We need the foot for a hand-cranked trailer jack, 50,000 a year. It sits on the lower end of an upright steel leg, a tube 50.8 mm across with a 2 mm wall, and is centred on it.

The leg pushes straight down with up to 8.9 kN, on paving, gravel or grass. When the jack is swung up for the road, the foot passes the trailer's plate, whose face lies 62 mm to one side of the leg's axis. A housing tube, 57.15 mm across, slides down over the leg to 17.8 mm above the ground, and the foot mustn't touch it.

Rain runs down inside the leg and has to get out. The foot lives outdoors and gets dragged over stones.

The foot has to spread 8.9 kN and stay within 62 mm on one side. I make it long instead: 194 × 98 mm, which leaves 13 mm to the trailer's plate. Over that outline the pressure is 0.48 MPa.

It is blanked from 4.5 mm S355 and pressed into a tray. Treated as a flat strip, the 72 mm that overhangs the leg at each end would reach about 365 MPa on soft ground, just over the yield of 355. The sloping rim, up to 14 mm high along the sides and 21 mm at the ends, stiffens it and rides over stones. The rim rises at 38° from a flat floor, with an 8 mm inside bend that suits the press.

The floor under the housing tube stays at 4.5 mm, well below its end. One 8 mm hole drains the leg, and another, outside the leg, drains the tray.

The part in FreeCAD (millimetres):

```python
"""Foot."""

from math import cos, radians, sin, tan

import FreeCAD as App
import Part
from FreeCAD import Vector

FOOT_L, FOOT_W, FOOT_CORNER = 194, 98, 23
FOOT_T = 4.5
FLOOR_L, FLOOR_W, FLOOR_CORNER = 152, 73, 12
RIM_SLOPE, RIM_BEND = 38, 8
DRAIN_D, DRAINS = 8, [(0, 0), (-35, 20)]  # for the leg and for the tray

Z = Vector(0, 0, 1)

# Section of the rim, outwards from the centre of a floor corner
bend = Vector(
    FLOOR_CORNER - RIM_BEND * tan(radians(RIM_SLOPE / 2)), 0, FOOT_T + RIM_BEND
)
slope = radians(RIM_SLOPE)
rise = Vector(cos(slope), 0, sin(slope)) * (FOOT_W / 3)


def on_bend(radius, angle):
    """The point of the bend at angle from its lowest point."""
    return bend + Vector(sin(angle), 0, -cos(angle)) * radius


under = [on_bend(RIM_BEND + FOOT_T, a) for a in (0, slope / 2, slope)]
upper = [on_bend(RIM_BEND, a) for a in (slope, slope / 2, 0)]
section = Part.Face(
    Part.Wire(
        [
            Part.makeLine(Vector(0, 0, 0), under[0]),
            Part.Arc(*under).toShape(),
            Part.makeLine(under[2], under[2] + rise),
            Part.makeLine(under[2] + rise, upper[0] + rise),
            Part.makeLine(upper[0] + rise, upper[0]),
            Part.Arc(*upper).toShape(),
            Part.makeLine(upper[2], Vector(0, 0, FOOT_T)),
            Part.makeLine(Vector(0, 0, FOOT_T), Vector(0, 0, 0)),
        ]
    )
)

# Floor between the corner centres, then each side of the rim with its corner
x = FLOOR_L / 2 - FLOOR_CORNER
y = FLOOR_W / 2 - FLOOR_CORNER
floor = Part.makeBox(2 * x, 2 * y, FOOT_T, Vector(-x, -y, 0))
rim = []
for start, turn, run in (
    (Vector(x, -y, 0), 0, 2 * y),
    (Vector(x, y, 0), 90, 2 * x),
    (Vector(-x, y, 0), 180, 2 * y),
    (Vector(-x, -y, 0), 270, 2 * x),
):
    along = Vector(0, run, 0)
    side = section.extrude(along)
    corner = section.revolve(Vector(0, 0, 0), Z, 90).translated(along)
    for piece in (side, corner):
        rim.append(piece.rotated(Vector(0, 0, 0), Z, turn).translated(start))
dish = floor.multiFuse(rim).removeSplitter()

outline = Part.makeBox(FOOT_L, FOOT_W, FOOT_W, Vector(-FOOT_L / 2, -FOOT_W / 2, 0))
outline = outline.makeFillet(
    FOOT_CORNER, [e for e in outline.Edges if e.BoundBox.ZLength > FOOT_W / 2]
)
for drain_x, drain_y in DRAINS:
    outline = outline.cut(
        Part.makeCylinder(DRAIN_D / 2, FOOT_W + 2, Vector(drain_x, drain_y, -1))
    )

foot = dish.common(outline).removeSplitter()

result = foot
Part.show(result)
```
